Job: cover the on-off slider on top of a pool cleaner, guide it, and tie the top of the handle to the dome. Datum: the common plane of the four screw seats; x runs forward from the head's axis.

- 2.9 mm screws at (-33, ±11.5) into the dome and (-60, ±10.5) into the handle. Their heads should not stand out.
- The slider's plate is 11.8 mm wide and lies from 2 to 3.8 mm above the datum. It runs 10 mm forward from x = -58.3 to -38.3.
- Its round knob, 5 mm across, stands at x = -45 and rises to 15.5 mm. A rubber ring with a 2 mm cord lies round the knob on the plate, and must give enough friction to hold the setting.
- The panel stops the slider at both ends.
- A 3.5 mm lamp lens at x = -20 must stay visible. The top of its flange, 5.7 mm across, lies 2.3 mm below the datum.
- The panel's underside follows the tops of the handle and the dome. They lie level with the datum at x = -78, 2 mm above it at -58, 1 mm below it at -29 and 7 mm below it at -6.
- Outdoors and under water; 30,000 a year.

One thin shell does all three jobs. It has a 2 mm wall and arches to about 8.5 mm above the screws' plane, so the knob stands 7 mm proud for a wet thumb.

Four posts reach down to the seats, two on the dome and two on the handle, and so the panel ties them together. The screw heads lie in wells 6 mm wide. The dome's top slopes, and at the rear edge of the two front posts, x = -37.3, it stands 0.2 to 0.4 mm above the seats. Under full feet that would lift the panel and take much of the squeeze off the rubber ring, so both feet are cut back by 0.5 mm behind x = -34. They bear in front of that line, where the screws' axes lie too.

Guides under the shell leave the slider's plate 0.2 mm on each side and above. Over the rubber ring the ceiling is only 1.7 mm above the plate. The 2 mm cord is squeezed by 0.3 mm, and that friction holds the switch where it is put. The slot is 5.4 mm wide and 14.9 mm long, and its ends stop the knob after its 10 mm of travel. A 4.1 mm hole shows the lens.

Everything faces up or down, so the panel is injection moulded without slides, in ASA for the sun.

The model, in FreeCAD:

```python
"""Switch panel. The datum, the plane of the four screw seats, lies at z = 303.5."""

import math
import FreeCAD as App
import Part
from FreeCAD import Vector

DRAFT = 1.0
FAR = 300  # beyond every face
CLEAR_D = 3.3
BOSS_D = 6.4
SPOT_D = 6.4
CROWN = [(-58, 305.5, 19, 1), (-29, 302.5, 20, 1), (-6, 296.5, 19, 1.1), (16, 286.5, 17, 1.3), (32, 276, 15.5, 1.7), (47, 263.5, 14, 2.4), (62, 247.5, 12, 3.4), (80, 225, 10, 4.8)]  # x, z, half width, fall of its bevel
HANDLE_OUTSIDE = [(-38, 304), (-58, 305.3), (-78, 303.5), (-98, 298), (-118, 289.5), (-136, 278.5), (-149, 267), (-156, 254), (-154.5, 242),
                  (-145, 228), (-129, 212), (-110, 197), (-90, 182.5), (-66, 166), (-38, 148)]  # x, z
HANDLE_TOP_SCREW = (-60, 10.5)
PANEL_PLAN, PANEL_SIDE, PANEL_T = [(-83, 16.5, 11), (-12, 21.5, 9)], [(-92, 297.5), (-68, 312, 45), (-28, 312, 35), (-5, 293.5)], 2
PANEL_SCREW, PANEL_SEAT_Z = (-33, 11.5), 303.5
FOOT_X, FOOT_RELIEF = -34, 0.5  # behind FOOT_X the front feet clear the dome, which rises above their seats
KNOB_X = -45
KNOB_D = 5
SWITCH_TRAVEL = 10
RAIL_Z, SLIDER_Z, BRAKE_Z, BRAKE_CORD = 305.5, 307.3, 309, 2
SLIDER_X, SLIDER_HALF = (-58.3, -38.3), 5.9  # its plate runs between rails on the dome and guides under the panel
LENS_X = -20
LENS_D = 3.5
LENS_SEAT_Z = 300


def tan(degrees):
    return math.tan(math.radians(degrees))


def spot(u, v, level, axis):
    """A point of a sketch that lies square to the axis: (x, z) for y, (x, y) for z."""
    return Vector(u, level, v) if axis == "y" else Vector(u, v, level)


def mirrored(half):
    """Corners (u, v, radius) of one side, and their images across v = 0."""
    return [*half, *((u, -v, *r) for u, v, *r in reversed(half) if v)]


def oblong(u0, u1, v0, v1, radius=0):
    return [(u0, v0, radius), (u1, v0, radius), (u1, v1, radius), (u0, v1, radius)]


def contour(corners, level=0, axis="z", grow=0):
    """A closed outline through corners (u, v, radius), moved outward by grow."""
    points = [Vector(c[0], c[1], 0) for c in corners]
    hand = math.copysign(1, sum(a.cross(b).z for a, b in zip(points, points[1:] + points[:1])))
    bends = []
    for k, (p, corner) in enumerate(zip(points, corners)):
        come, go = (p - points[k - 1]).normalize(), (points[(k + 1) % len(points)] - p).normalize()
        p = p + Vector(come.y + go.y, -come.x - go.x, 0) * (hand * grow / (1 + come.dot(go)))
        if len(corner) > 2 and corner[2]:
            radius = max(corner[2] + grow * math.copysign(1, hand * come.cross(go).z), 0.2)
            half = math.acos(come.dot(go)) / 2
            leg = radius * math.tan(half)
            bend = [p - come * leg, p + (go - come).normalize() * (radius / math.cos(half) - radius), p + go * leg]
        else:
            bend = [p]
        bends.append([spot(q.x, q.y, level, axis) for q in bend])
    edges = []
    for bend, following in zip(bends, bends[1:] + bends[:1]):
        if len(bend) > 1:
            edges.append(Part.Arc(*bend).toShape())
        edges.append(Part.LineSegment(bend[-1], following[0]).toShape())
    return Part.Wire(edges)


def flat(face):
    """A face with straight sides only, as a true plane; any other face as it is."""
    if any(abs(e.Length - e.Vertexes[0].Point.distanceToPoint(e.Vertexes[-1].Point)) > 1e-6 for e in face.Edges):
        return face
    points = [v.Point for v in face.OuterWire.OrderedVertexes]
    return Part.Face(Part.makePolygon(points + points[:1]))


def prism(corners, start, end, draft=0, axis="z", grow=0):
    """The outline drawn from start to end along the axis; it narrows by the draft on the way."""
    first = contour(corners, start, axis, grow)
    if not draft:
        return Part.Face(first).extrude(spot(0, 0, end - start, axis))
    last = contour(corners, end, axis, grow - tan(draft) * abs(end - start))
    loft = Part.makeLoft([first, last], True, True)
    return Part.Solid(Part.Shell([flat(f) for f in loft.Faces]))


def peg(at, d, start, end, draft=0):
    """A round boss or hole, d across at start."""
    base, up = Vector(at[0], at[1], start), Vector(0, 0, 1)
    length = end - start
    if draft:
        return Part.makeCone(d / 2, d / 2 - tan(draft) * length, length, base, up)
    return Part.makeCylinder(d / 2, length, base, up)


def images(points):
    return [(x, s * y) for x, y in points for s in (1, -1)]


def under_ridge(lift):
    """All that lies under the line of handle and crown."""
    points = [Vector(x, -60, z + lift) for x, z in [*HANDLE_OUTSIDE[4:1:-1], *(row[:2] for row in CROWN[:4])]]
    ridge = Part.BSplineCurve()
    ridge.interpolate(points)
    corners = [points[-1], Vector(points[-1].x, -60, 250), Vector(points[0].x, -60, 250), points[0]]
    sides = [Part.LineSegment(a, b).toShape() for a, b in zip(corners, corners[1:])]
    return Part.Face(Part.Wire([ridge.toShape(), *sides])).extrude(Vector(0, 120, 0))


def panel_form(depth=0):
    plan = prism(mirrored(PANEL_PLAN), 295, 320, 10, grow=-depth)
    side = prism([*PANEL_SIDE, (PANEL_SIDE[-1][0], 290), (PANEL_SIDE[0][0], 290)], -40, 40, axis="y", grow=-depth)
    return plan.common(side)


screws = images([PANEL_SCREW, HANDLE_TOP_SCREW])
r, (back, front) = KNOB_D / 2 - 0.05, (SLIDER_X[0], SLIDER_X[1] + SWITCH_TRAVEL)
slot = oblong(KNOB_X - r, KNOB_X + SWITCH_TRAVEL + r, -r - 0.25, r + 0.25, r)
guides = prism(oblong(back, front, -SLIDER_HALF - 1.5, SLIDER_HALF + 1.5), RAIL_Z + 0.6, 316, -DRAFT).cut(
    [prism(oblong(-FAR, 0, -half, half), z, RAIL_Z, -DRAFT) for half, z in ((SLIDER_HALF + 0.2, SLIDER_Z + 0.2), (r + BRAKE_CORD + 0.3, BRAKE_Z))])

panel = panel_form()
panel = panel.makeFillet(2, [e for e in panel.Edges if e.BoundBox.ZMin > 296])
panel = panel.cut(under_ridge(0.4))
panel = panel.cut(panel_form(PANEL_T))

# the seam of each post is turned into the side wall
posts = [peg(p, BOSS_D + 2.2, PANEL_SEAT_Z, 316, -DRAFT).rotated(Vector(p[0], p[1], 0), Vector(0, 0, 1), math.copysign(90, p[1])) for p in screws]
inside = panel_form(0.8)
panel = panel.fuse([rib.common(inside) for rib in (*posts, guides)])

panel = panel.cut(prism(oblong(PANEL_SCREW[0] - 5, FOOT_X, -16, 16), PANEL_SEAT_Z - 1, PANEL_SEAT_Z + FOOT_RELIEF, DRAFT))
panel = panel.cut([prism(slot, SLIDER_Z, 320, -DRAFT), peg((LENS_X, 0), LENS_D + 0.6, LENS_SEAT_Z, 320), peg((LENS_X, 0), LENS_D + 2.6, LENS_SEAT_Z, LENS_SEAT_Z + 1.4)])
panel = panel.cut([*(peg(p, SPOT_D - 0.4, PANEL_SEAT_Z + 1.6, 320, -0.6) for p in screws), *(peg(p, CLEAR_D, PANEL_SEAT_Z, 310) for p in screws)])

result = panel.removeSplitter()
Part.show(result)
```
